This piece joins two air grippers, back to back, to a robot's wrist shaft. Datum: shaft axis at the tool's lower end; z up, x along the grippers. Sizes in mm.

- Shaft 20, key 6 x 6 (DIN 6885), entering 20; no axial slip.
- Cable bracket under the plane z 13: M6 at x ±24 and ±42, y 0.
- Grippers 35.56 square, axis z 45, rear faces x ±8.1, backs at y 17.78. Fronts stay free.
- 8-32 threads in their backs, 7.1 deep: right x 13.4 and 35.6, z 56.1; left x -13.4 and -35.6, z 33.9.
- Slip holes for 1/8 in pins, 5 deep: x ±19.74 and ±29.26; z 57.7 and 32.3 on the right, 32.3 and 57.7 on the left.
- Back jaws, 6.35 thick, at z 53 right and 37 left, pivot at x ±45.7, y 13.8. Their sides, 4 from the pivot, swing out 14°.
- Fingers sweep beyond x ±51.
- Each gripper with disc: 0.5 kg, 12.6 rad/s.
- Light; 50 a year.

The threads are in the grippers' backs, so the piece becomes an L: a base on the shaft and a wall behind. The loads are small (0.5 kg at 100 mm and 12.6 rad/s pulls 8 N), and aluminium keeps it near 165 g. One milled block avoids a joint between hub and wall.

The hub and the 8 mm base give a 21 mm bore with a broached keyway. An M6 set screw bears on the key and stops axial slip. The base ends 6.2 mm below the grippers.

The wall is 6 mm thick. Counterbores 2.3 mm deep sink low screw heads. The pin holes are 3.16 mm for a press fit and 4.8 mm deep, so a 9.5 mm pin stops on the floor and stands out 4.7 mm, short of the gripper's 5 mm hole. A 1.5 mm vent lets the air out.

Where the open jaws swing 1.1 mm past the wall's face, notches 1.5 mm deep make room. The wall is 99 mm long and ends before the fingers.

The part in CadQuery (millimetres):

```python
"""Mount."""

import cadquery as cq

LEAD = 0.3  # lead-in chamfer
M6 = (6, 1, 5)
UNC8_CLEAR = 4.5
PIN_TIGHT = 3.16
AXIS_Z = 45  # cylinder axis above the hub's end
REAR_X = 8.1  # hub axis to the rear face of each body
BODY_W = 35.56
SIDE = BODY_W / 2
PIVOT_X = 37.6
WEB = 9.5
SLOT_W = 6.45
JAW_Z = (WEB + SLOT_W) / 2
PATTERN_X, PATTERN = 16.4, 22.23  # centre and side of the 8-32 thread pattern
DOWEL_ALONG, DOWEL_ACROSS = 9.525, 25.4
TOP_DOWELS = [(PATTERN_X + s * DOWEL_ALONG / 2, -s * DOWEL_ACROSS / 2) for s in (-1, 1)]
BACK_THREADS = [(PATTERN_X + s * PATTERN / 2, PATTERN / 2) for s in (-1, 1)]  # x, z
BACK_DOWELS = TOP_DOWELS  # x, z
MOUNT_L, BASE_T, WALL_T = 99, 8, 6
HUB_D, HUB_H, COLLAR_D, COLLAR_H = 35.5, 13, 32, 3
BASE_FRONT, BASE_BACK = -18, SIDE + WALL_T
BASE_TOP, WALL_TOP = HUB_H + BASE_T, AXIS_Z + SIDE
HUB_BORE, KEY_W, KEY_DEPTH = 20, 6, 2.8
SET_SCREW_Z = 8
BASE_HOLES = [(s * x, 0) for s in (-1, 1) for x in (24, 42)]
WALL_SCREWS = [(s * (REAR_X + x), AXIS_Z + s * z) for s in (-1, 1) for x, z in BACK_THREADS]  # x, z
WALL_DOWELS = [(s * (REAR_X + x), AXIS_Z + s * z) for s in (-1, 1) for x, z in BACK_DOWELS]  # x, z
DOWEL_SUNK, DOWEL_VENT = 4.8, 1.5  # each locating pin stops on the floor of its hole
WALL_CBORE = 7.5
WALL_CBORE_DEPTH = 2.3
NOTCH_W, NOTCH_DEPTH = 8, 1.5  # room in the wall for the back jaws to swing
NOTCH_X = REAR_X + PIVOT_X - 2  # centre of their round ends
NOTCHES = [(s * MOUNT_L / 2, AXIS_Z + s * JAW_Z) for s in (-1, 1)]  # x, z of the slots' centres

hub = (
    cq.Workplane("XY")
    .circle(COLLAR_D / 2)
    .extrude(COLLAR_H)
    .faces(">Z")
    .workplane()
    .circle(HUB_D / 2)
    .extrude(HUB_H - COLLAR_H)
)

keyway = (
    cq.Workplane("XY")
    .box(KEY_W, HUB_BORE / 2 + KEY_DEPTH, BASE_TOP, centered=(True, False, False))
    .translate((0, -HUB_BORE / 2 - KEY_DEPTH, 0))
)

mount = (
    cq.Workplane("YZ")
    .polyline([(BASE_FRONT, HUB_H), (BASE_BACK, HUB_H), (BASE_BACK, WALL_TOP), (SIDE, WALL_TOP),
               (SIDE, BASE_TOP), (BASE_FRONT, BASE_TOP)])
    .close()
    .extrude(MOUNT_L / 2, both=True)
    .union(hub)
    .faces("<Z")
    .workplane()
    .cskHole(HUB_BORE, HUB_BORE + 2 * 0.5, 90, depth=BASE_TOP)
    .cut(keyway)
)

# set screw
mount = (
    mount.copyWorkplane(cq.Workplane("XZ", origin=(0, BASE_FRONT, SET_SCREW_Z)))
    .pushPoints([(0, 0)])
    .hole(M6[0], -BASE_FRONT - HUB_BORE / 2)
)

# base holes
mount = (
    mount.copyWorkplane(cq.Workplane("XY", origin=(0, 0, BASE_TOP)))
    .pushPoints(BASE_HOLES)
    .hole(M6[0], BASE_T)
)

# wall screws, from the back
mount = (
    mount.copyWorkplane(cq.Workplane("ZX", origin=(0, BASE_BACK, 0)))
    .pushPoints([(z, x) for x, z in WALL_SCREWS])
    .cboreHole(UNC8_CLEAR, WALL_CBORE, WALL_CBORE_DEPTH, depth=WALL_T)
)

# dowels and notches, from the front of the wall
mount = (
    mount.copyWorkplane(cq.Workplane("XZ", origin=(0, SIDE, 0)))
    .pushPoints(WALL_DOWELS)
    .cskHole(PIN_TIGHT, PIN_TIGHT + 2 * LEAD, 90, depth=DOWEL_SUNK)
    .pushPoints(WALL_DOWELS)
    .hole(DOWEL_VENT, WALL_T)
    .pushPoints(NOTCHES)
    .slot2D(2 * (MOUNT_L / 2 - NOTCH_X) + NOTCH_W, NOTCH_W)
    .cutBlind(-NOTCH_DEPTH)
)

result = mount
```
